For service, a 5.5 t cart is lifted by a crane at four points, two on each of these cross members. The frame is welded; y is from the centre line, z from the floor.

1. If only two diagonal points bear, each takes 27 kN. C-shaped hooks reach round the deck's edge, so the pull is vertical.
2. The hooks' pins are up to 35 mm thick. They are reached through windows in the side walls, 72 mm high and centred at z = 490. The walls' inner faces are at y = ±980.
3. Deck underside: z = 540.
4. Two box beams cross it. Top flanges: y 245 to 430, z 515 to 540. Bottom flanges: top face z = 400. Webs: 25 mm, centred at y 257.5 and 397.5, which may be slotted from above to z = 457.
5. A 21.3 mm cable pipe passes at y = 0, z = 457.
6. Needed: 120 a year.

Lifting eyes welded to the side walls would load the walls instead of the beams. Here one 20 mm S355 plate runs across the whole frame, with an eye at each end, so the lift goes straight into the beams. It is laser cut, eyes included.

The plate fills the height from the bottom flanges to the deck, 140 mm. At the beam's edge one eye gives 27 kN x 509 mm = 13.7 kN m. There the notch for the top flange leaves 115 mm of that height, and the plate alone would see 312 MPa, close to the 345 MPa at which S355 of this thickness yields. The deck welded along its top lowers that: with a strip of deck only 100 mm wide counted in, it is about 150 MPa. So the lift relies on that weld.

The 40 mm eyes sit at y = ±940, z = 490, level with the windows. They leave 30 mm of steel above and 20 mm to the side wall. Shearing out upward, 27 kN over 2 x 30 x 20 mm is 23 MPa.

Slots from below, 26.5 mm wide, halve the plate into the beam webs. Notches 25 mm deep clear the top flanges.

The part in CadQuery (millimetres):

```python
"""Lifting rib. Drawn flat: x here is the brief's y, y here is its z (from the floor), and the thickness lies along z, half to each side of 0."""

import cadquery as cq

DECK_Z = 550
PLATE_T = 10  # deck and side walls (skirts)
UNDER = DECK_Z - PLATE_T
SKIRT_Y = 990
SIDE_IN = SKIRT_Y - PLATE_T
POCKET_Z = 490
BEAM_T, BEAM_IN, BEAM_OUT, LAND = 25, 245, 410, 20
FLANGE_OUT = BEAM_OUT + LAND
WEB_YS = [s * y for s in (-1, 1) for y in (BEAM_IN + BEAM_T / 2, BEAM_OUT - BEAM_T / 2)]
WEB_Z = 400
FLANGE_Z = WEB_Z - BEAM_T
DUCT_Z = 457  # height of the conduits, and of the halving joints' floors
JOINT_PLAY = 1.5  # the halving joints take hot-rolled plate at its thickest (EN 10029, class A)
LUG_T = 20
LUG_HOLE = 40
LUG_HOLE_Y = 940
SMALL_PIPE = (21.3, 2.6)
PIPE_PLAY = 1.5


def beam_notches(plate):
    """Room in a cross plate for the top flanges and the webs."""
    middle = (BEAM_IN + FLANGE_OUT) / 2
    return (
        plate.pushPoints([(-middle, UNDER), (middle, UNDER)])
        .rect(FLANGE_OUT - BEAM_IN + JOINT_PLAY, 2 * BEAM_T)
        .extrude(LUG_T, combine="cut", both=True)
        .pushPoints([(y, FLANGE_Z) for y in WEB_YS])
        .rect(BEAM_T + JOINT_PLAY, 2 * (DUCT_Z - FLANGE_Z))
        .extrude(LUG_T, combine="cut", both=True)
    )


plate = (
    cq.Workplane("XY")
    .moveTo(0, (WEB_Z + UNDER) / 2)
    .rect(2 * SIDE_IN, UNDER - WEB_Z)
    .extrude(LUG_T / 2, both=True)
)
plate = beam_notches(plate)
plate = (
    plate.pushPoints([(-LUG_HOLE_Y, POCKET_Z), (LUG_HOLE_Y, POCKET_Z)])
    .circle(LUG_HOLE / 2)
    .extrude(LUG_T, combine="cut", both=True)
    .pushPoints([(0, DUCT_Z + PIPE_PLAY / 2 - 0.02)])
    .circle((SMALL_PIPE[0] + PIPE_PLAY) / 2)
    .extrude(LUG_T, combine="cut", both=True)
)

result = plate
```
